Takes the full current of a three-cell battery pack from the last cell's plus pole to the circuit board. Datum: that cell's axis at its pole face; forward is toward the board, inward is toward the cell.

- Pole: 7.4 mm across. The can's rim round it is the cell's minus pole and lies 0.4 mm inward; a paper ring on the rim, 0.25 mm thick, keeps the link off it.
- Board: top 5.7 mm below the axis, rear edge 12.8 mm forward. Solder pad centred 17.8 mm forward, from the board's edge to 4.5 mm inward, soldered from above.
- A partition 11.4 mm forward ends 1.5 mm inward of the pole face.
- A sleeved return strap runs overhead, its lower edge 4.5 mm above the axis. From 25.3 mm forward its bare leg turns down to the board. The strap and the link must never touch.
- Housing wall: 2.1 mm outward; insulating paper and the strap share that gap.
- 11.1 A for two minutes, with under 30 C of rise.
- 20,000 a year.

One flat strip with a bent foot does this without a wire or an extra joint. It is nickel-plated copper, 0.3 mm thick and 8 mm wide: 2.4 mm2, which at 11.1 A warms about 13 C in two minutes without cooling.

The strip lies 0.5 mm below the cell's axis. Its top edge is then 1 mm under the strap's sleeve, while it still covers all but the top 0.2 mm of the pole. It runs forward outside the partition, turns down, and ends in a foot that points inward and lies flat on the pad, where an iron reaches it from above. Its front edge stays 3.5 mm behind the strap's bare leg.

The foot is as wide as the strip, so the section doesn't drop. Its inner bend radius is one thickness, 0.3 mm, which soft copper takes without cracking. A die blanks the outline and a slide bends the foot.

CAD program (FreeCAD, mm):

```python
"""Plus link, lying on its outer face: x is forward, y up and z inward.

The origin is on the cell's axis, 0.3 mm outward of the pole face.
"""

import math

import FreeCAD as App
import Part
from FreeCAD import Vector

SPLIT = 6
CELL_L = 65
CELL_PITCH = 20
CELL_Z = 11.7
CELL_X = [11.2 + k * CELL_PITCH for k in range(3)]
CELL_END = CELL_L / 2
STRIP_T = 0.3
STRIP_W = 8
PLUS_Y, PLUS_DROP = CELL_END + STRIP_T, 0.5  # the plus link's outer face, and how far it lies below the cell's axis
PLUS_X = 69
FOOT_Y = 28
HALF = STRIP_W / 2

PLUS_FOOT = (STRIP_W, PLUS_X - CELL_X[2], CELL_Z - SPLIT, PLUS_Y - FOOT_Y, STRIP_T)


def fillet_at(shape, radius, points):
    """Fillet the straight edges that have their middles at the points."""
    edges = [e for e in shape.Edges if any((e.CenterOfMass - p).Length < 1e-4 for p in points)]
    return shape.makeFillet(radius, edges)


def tailed(top, width, reach, drop, foot, t):
    """A strip that runs forward by reach and down by drop, to a foot that is bent at an inner radius of t."""
    back, front, low = reach - width / 2, reach + width / 2, top - width
    bend = 2 * t - drop  # where the flat ends and the bend begins
    outline = [(-width / 2, top), (-width / 2, low), (back, low), (back, bend), (front, bend), (front, top)]
    wire = Part.makePolygon([Vector(x, y, 0) for x, y in outline + outline[:1]])
    flat = Part.Face(wire).extrude(Vector(0, 0, t))
    flat = fillet_at(flat, 3, [Vector(front, top, t / 2)])
    flat = fillet_at(flat, 1.5, [Vector(-width / 2, top, t / 2), Vector(-width / 2, low, t / 2)])
    flat = fillet_at(flat, 0.5, [Vector(back, low, t / 2)])

    # The bend and the foot, which points inward (+z).
    s = math.sqrt(0.5)
    outer_start = Vector(back, bend, 0)
    outer_mid = Vector(back, bend - 2 * t * s, 2 * t - 2 * t * s)
    outer_end = Vector(back, -drop, 2 * t)
    inner_start = Vector(back, t - drop, 2 * t)
    inner_mid = Vector(back, bend - t * s, 2 * t - t * s)
    inner_end = Vector(back, bend, t)
    sides = Part.makePolygon([outer_end, Vector(back, -drop, foot), Vector(back, t - drop, foot), inner_start])
    profile = Part.Wire(
        [Part.Arc(outer_start, outer_mid, outer_end).toShape()]
        + sides.Edges
        + [
            Part.Arc(inner_start, inner_mid, inner_end).toShape(),
            Part.LineSegment(inner_end, outer_start).toShape(),
        ]
    )
    bent = Part.Face(profile).extrude(Vector(width, 0, 0))
    bent = fillet_at(bent, 0.5, [Vector(x, t / 2 - drop, foot) for x in (back, front)])
    return flat.fuse(bent).removeSplitter()


result = tailed(HALF - PLUS_DROP, *PLUS_FOOT)
Part.show(result)
```
